The most heavily loaded pinion in our servo drives the output wheel, and it is yours. Heights are from its lower end, in mm.

Output wheel: brass, 40 teeth, module 0.4, 20°, shift −0.2, axis 11.0 away, face from 0 to 3.7. The step is 2.67:1. The torque comes from a brass wheel on the same axis, with a round socket of 6.00 from 4.1 to 6.3. At stall it is 0.31 N·m.

Both turn together on a fixed, hardened pin, 1.5 h5. Below, another gear on the pin ends at −0.05; above, a bush begins at 6.5. A bell-shaped gear, 9.8 across, turns 9.0 away. Speed is up to 211 rpm, in grease. We can't hone a bore this small. Quantity: 50,000 a year.

The step of 2.67:1 into 40 teeth sets 15 teeth. With a shift of +0.2 they balance the wheel's −0.2, so the centres stay at 11.0 mm. The tips are 6.96 mm across and clear the bell by 0.6 mm.

At stall the tooth force is 310 / 3 = 103 N, so I use 16MnCr5, hobbed and case-hardened. The root is 5.16 mm, which leaves 1.8 mm of steel round the 1.52 mm bore. That bore is broached to size before hardening.

The full teeth are 4.1 mm long, 0.4 mm more than the output wheel's face, and their upper end is the shoulder that the brass wheel seats on. Above it the same teeth are reduced to 6.06 mm and ground after hardening. This stub presses 0.06 mm tight into the socket and bites like a knurl. In all the pinion is 6.3 mm long, and spans most of the pin's free length.

The model, in CadQuery:

```python
"""Third pinion. Z counts from the servo's underside, so the pinion's lower end is at z = 28.5."""

from math import acos, cos, pi, radians, sin, tan
import cadquery as cq

PRESSURE_ANGLE = 20
MODULE = 0.4
TEETH = 15
SHIFT = 0.2
THINNING = 0.02
PINION_3_LOW, PINION_3_HIGH = 28.5, 32.6
WHEEL_3_HIGH = 34.8
SOCKET_3_D = 6.0
STUB_PRESS = 0.06
STUB_LEAD = 0.3
RUNNING_BORE = 1.52
EDGE = 0.15  # lead-in on the small turned pieces

tip_d = MODULE * (TEETH + 2 + 2 * SHIFT)
root_d = MODULE * (TEETH - 2.5 + 2 * SHIFT)


def polar(r, angle):
    return (r * cos(angle), r * sin(angle))


def flank(top_d):
    """Radius and half angle of a tooth, from its root to the diameter top_d."""
    pressure = radians(PRESSURE_ANGLE)
    pitch_r = MODULE * TEETH / 2
    base_r = pitch_r * cos(pressure)
    thickness = MODULE * (pi / 2 + 2 * SHIFT * tan(pressure)) - THINNING
    at_base = thickness / (2 * pitch_r) + tan(pressure) - pressure
    start = max(base_r, root_d / 2)
    radii = [start + (top_d / 2 - start) * k / 4 for k in range(5)]
    points = [(r, at_base - tan(acos(base_r / r)) + acos(base_r / r)) for r in radii]
    return [(root_d / 2, at_base), *points]


def teeth(top_d, low, high):
    """An involute gear from low to high, with a tooth on +X."""
    side = flank(top_d)
    (foot_r, foot), (top_r, top) = side[0], side[-1]
    step = 2 * pi / TEETH
    outline = cq.Workplane("XY", origin=(0, 0, low)).moveTo(*polar(foot_r, -foot))
    for k in range(TEETH):
        mid = k * step
        rising = [polar(r, mid - a) for r, a in side]
        falling = [polar(r, mid + a) for r, a in reversed(side)]
        outline = (
            outline.lineTo(*rising[1])
            .spline(rising[2:], includeCurrent=True)
            .threePointArc(polar(top_r, mid), polar(top_r, mid + top))
            .spline(falling[1:-1], includeCurrent=True)
            .lineTo(*falling[-1])
            .threePointArc(polar(foot_r, mid + step / 2), polar(foot_r, mid + step - foot))
        )
    return outline.close().extrude(high - low)


low, high = PINION_3_LOW, WHEEL_3_HIGH
bore = RUNNING_BORE / 2
tip = tip_d / 2
stub = (SOCKET_3_D + STUB_PRESS) / 2

# The turned blank: what lies beyond the gear's upper face is its stub
blank = (
    cq.Workplane("XZ")
    .polyline(
        [
            (bore, low),
            (tip - EDGE, low),
            (tip, low + EDGE),
            (tip, PINION_3_HIGH),
            (stub, PINION_3_HIGH),
            (stub, high - STUB_LEAD),
            (stub - STUB_LEAD, high),
            (bore, high),
        ]
    )
    .close()
    .revolve(360, (0, 0, 0), (0, 1, 0))
)

# The teeth are cut over the whole length, stub included
result = blank.intersect(teeth(tip_d + 0.02, low, high))
```
